A pneumatic gripper holds sheet-metal panels between two swinging jaws. Design the upper one. Datum: its pivot axis, 9 mm above the middle of the sheet; positions are given with the tips touching the sheet.

- Pivot: a bronze bush, 8.02 mm outside and 16 long, pressed in. The gripper's fork is 16.3 mm wide.
- Drive: a 4.02 mm pin, 18 mm behind and 6.8 above, turns in the jaw. Its two links stand 9.8 mm apart, outside the jaw's tail.
- Tip unit, centred 47.5 mm ahead: a block 19 long and 20 wide, its shimmed back 1.25 mm above the datum. It must not turn, and must give 0.6 mm upward.
- Above that back: disc springs 16 across and 4.8 high, an 8 mm sleeve 8.5 high, then a screw head 10 across.
- Grip: up to 420 N at the tip. Swing: 23 degrees.
- Opened, stay within 50 mm of the sheet.
- 800 a year.

Grip and drive bend the jaw about its pivot. The weakest section is in the throat, some 13 mm ahead of the pivot, 16 wide and 8 deep. There 420 N x 34.5 mm gives 14.5 Nm, or about 85 MPa. 42CrMo4 is chosen more for the drive pin's eye, which has to be hardened and phosphated to run on greased steel. The tail is a 9.5 mm blade, 0.15 clear of each link.

The head widens to 20 mm to hold a 16.4 mm pocket for the disc springs. A 3.7 mm floor above them carries the springs below and stops the screw head above. The tip's recess is 0.6 mm deeper than its resting place, which gives the travel, and a lip behind it keeps the block from turning.

The arched back tapers to the nose, so the open jaw rises about 42 mm above the sheet. Milling from plate suits 800 a year; the holes are finished after hardening.

The part in build123d (millimetres):

```python
"""Jaw."""

import math
from build123d import *

PIN_RUN = 0.03
PIN_PRESS = 0.02
LEAD, SMALL_LEAD = 0.5, 0.3  # lead-in chamfers
COUNTERBORE = {4: 7.4, 6: 11, 8: 14}
TONGUE_W = 3.6
PIVOT_X = 83
PIVOT_Z = 9
TAIL_X, PIN_D = 65, 4
LINK_L = 16
LINK_T = 2.8
LINK_GAP = 0.15
TAIL_LIFT = 0.16  # from touch to dead centre: 0.05 takes up the pins' play, 0.05 springs jaw and pins, 0.06 the tip's discs
BUSH_D = 8
JAW_W, HEAD_W, HEAD_EDGE = 16, 20, 1
BOSS_R, TAIL_R, TAIL_STEP = 7, 4.3, 76.5
TAIL_END, CROWN, BROW = (58, 17), (104, 27), (140, 21)  # the back of the jaw
THROAT_X, THROAT_Z, THROAT_R = 90, 19, 8
HEAD_FROM, LIP_Z, BROW_R = 118, 7, 3
SHEET = 1.5
TIP_L, TIP_H, TIP_SCREW = 19, 8.5, 6  # tips, shims and sheet stack to 20.5
DISC_H = 1.25
DISCS = 4
DISC_PRELOAD, DISC_ROOM_D, TIP_GIVE, TIP_PLAY = 0.2, 16.4, 0.6, 0.2
SLEEVE_D = 8
SLEEVE_L = 8.5
THICK_LEAF, THIN_LEAF, FINE_LEAF = 0.5, 0.2, 0.1  # more or fewer leaves set the sheet (0.4 to 3.4) and the grip (40 N for 0.1)
TAIL_Z = LINK_L - TAIL_LIFT
INNER_LINK_Y = (TONGUE_W + LINK_T) / 2 + LINK_GAP  # the lower jaw's links; the upper jaw's lie outside them
OUTER_LINK_Y = INNER_LINK_Y + LINK_T + LINK_GAP
TAIL_W, TAIL_SLOT_W = 2 * (OUTER_LINK_Y - LINK_GAP) - LINK_T, 2 * (INNER_LINK_Y + LINK_GAP) + LINK_T  # the upper jaw's blade; the lower jaw's fork
LINK_PIN_D = PIN_D + PIN_PRESS
TAIL_HOLE_D = LINK_PIN_D + PIN_RUN
SHIM_T = THICK_LEAF + 2 * THIN_LEAF + FINE_LEAF
SEAT_Z = SHEET / 2 + TIP_H + SHIM_T
STACK_H = DISCS * DISC_H - DISC_PRELOAD
TIP_X = BROW[0] - TIP_L / 2
DOWN = (Align.CENTER, Align.CENTER, Align.MAX)
BACKWARD = (Align.MAX, Align.CENTER, Align.CENTER)
TO_Y = Rot(-90, 0, 0)
FROM_Y = Rot(90, 0, 0)
FLIP = Rot(180, 0, 0)


def sunk(d, depth):
    Cylinder(d / 2, depth, align=DOWN, mode=Mode.SUBTRACT)


def lead_in(d, size=LEAD):
    Cone(d / 2 - size, d / 2 + size, 2 * size, align=DOWN, mode=Mode.SUBTRACT)


def jaw_outline():
    """The upper jaw from the side: x forward, z up. The origin is not the pivot, but lies 83 behind it and 9 below, level with the middle of the sheet."""
    pivot, tail = Vector(PIVOT_X, PIVOT_Z), Vector(TAIL_X, TAIL_Z)
    along = tail - pivot
    belly = Vector(1, 0).rotate(Axis.Z, math.degrees(math.atan2(along.Y, along.X) + math.acos((BOSS_R - TAIL_R) / along.length)))
    reach = Vector(TAIL_END) - tail
    heel = Vector(1, 0).rotate(Axis.Z, math.degrees(math.atan2(reach.Y, reach.X) + math.acos(TAIL_R / reach.length)))
    with BuildSketch(mode=Mode.PRIVATE) as outline:
        with BuildLine():
            TangentArc(CROWN, TAIL_END, tangent=(-1, 0))
            Line(TAIL_END, tail + heel * TAIL_R)
            RadiusArc(tail + heel * TAIL_R, tail + belly * TAIL_R, -TAIL_R)
            Line(tail + belly * TAIL_R, pivot + belly * BOSS_R)
            RadiusArc(pivot + belly * BOSS_R, (THROAT_X, PIVOT_Z), -BOSS_R)
            FilletPolyline((THROAT_X, PIVOT_Z), (THROAT_X, THROAT_Z), (HEAD_FROM, THROAT_Z), (HEAD_FROM, LIP_Z), radius=THROAT_R)
            Polyline((HEAD_FROM, LIP_Z), (BROW[0], LIP_Z), BROW)
            TangentArc(CROWN, BROW, tangent=(1, 0))
        make_face()
        fillet(outline.vertices().group_by(Axis.X)[-1].sort_by(Axis.Y)[-1], BROW_R)
        fillet(outline.vertices().sort_by(Axis.X)[0], 1)
    return outline.sketch


forked = False

outline, tail_w = jaw_outline(), JAW_W if forked else TAIL_W
with BuildPart() as part:
    extrude(Plane.XZ * outline, amount=HEAD_W / 2, both=True)
    for width, step in ((JAW_W, HEAD_FROM), (tail_w, TAIL_STEP)):
        with Locations(*[(step, y * (width + HEAD_W) / 2, 0) for y in (-1, 1)]):
            Box(step, HEAD_W, 4 * CROWN[1], align=BACKWARD, mode=Mode.SUBTRACT)
    if forked:
        with Locations((TAIL_STEP, 0, 0)):
            Box(TAIL_STEP, TAIL_SLOT_W, 4 * CROWN[1], align=BACKWARD, mode=Mode.SUBTRACT)
    with Locations((TIP_X, 0, SEAT_Z + TIP_GIVE)):  # the lip behind the seat keeps the tip from turning
        Box(TIP_L + 2 * TIP_PLAY, HEAD_W, TIP_H, align=DOWN, mode=Mode.SUBTRACT)
    cheeks = [e for e in part.edges() if abs(e.center().Y) > HEAD_W / 2 - 0.01]
    chamfer([e for e in cheeks if e.center().X > TIP_X - TIP_L / 2 and e.center().Z > SEAT_Z + TIP_H / 2], HEAD_EDGE)
    with Locations((TIP_X, 0, SEAT_Z + STACK_H)):
        sunk(DISC_ROOM_D, STACK_H)
        Hole((SLEEVE_D + TIP_PLAY) / 2)
    with Locations(Pos(TIP_X, 0, SEAT_Z + SLEEVE_L) * FLIP):
        sunk(COUNTERBORE[TIP_SCREW], CROWN[1])
    for x, z, d, width, lead in ((TAIL_X, TAIL_Z, TAIL_HOLE_D, tail_w, SMALL_LEAD), (PIVOT_X, PIVOT_Z, BUSH_D, JAW_W, LEAD)):
        with Locations(Pos(x, width / 2, z) * TO_Y, Pos(x, -width / 2, z) * FROM_Y):
            sunk(d, width)
            lead_in(d, lead)

result = part.part
```
